The steered front axle of a hand-towed machine turns on an upright kingpin. This part joins that kingpin's bearings to the machine's front arm.

- Kingpin 35 mm in diameter, with 50.3 mm of plain length above its thrust bearing.
- Two bronze bushes, 35 × 39 × 20 mm, are pressed in.
- Below it sits the thrust bearing, 52 mm outside. Above it a 50 mm washer and nut hold the axle up when the wheels hang.
- The arm is a 25 mm steel plate that leans 13° from square to the kingpin. Its middle crosses the kingpin's axis 27 mm above the thrust bearing. The two are welded.
- A kerb brings 3.4 kN along the axis and 880 N·m of tilt.
- Wet and dirty. One per machine, 20 a year.

Tilt decides this part. The bushes should stand as far apart as the kingpin allows, so the barrel is 50 mm long, which leaves 0.3 mm for free turning under the washer. With a bush 1 mm in from each end, their centres are 28 mm apart, and 880 N·m puts 31 kN on each. Over 35 × 20 mm that is 45 MPa on the bronze, for a moment only.

The outside is 55 mm, which supports the whole 52 mm thrust bearing and leaves an 8 mm wall round the 39 mm bore. At one bush the wall sees 31 000 / (2 × 8 × 20) = 97 MPa, so S355 suits it and welds well.

The leaning arm covers about 38 mm of the length, so some barrel shows above and below it for the weld.

It is turned from heavy tube. Welding would pull a finished bore out of round, so the bush seat is bored to size afterwards, with 0.5 mm chamfers to start the bushes.

The model, in CadQuery:

```python
"""Barrel."""

import cadquery as cq

BARREL_D = 55
BARREL_L = 50
KING_BUSH_D = 39

r, bore = BARREL_D / 2, KING_BUSH_D / 2

# corners (radius, z)
profile = [
    (bore + 0.5, 0),
    (r, 0),
    (r, BARREL_L - 1),
    (r - 1, BARREL_L),
    (bore + 0.5, BARREL_L),
    (bore, BARREL_L - 0.5),
    (bore, 0.5),
]

barrel = cq.Workplane("XZ").polyline(profile).close().revolve(360, (0, 0), (0, 1))

result = barrel
```
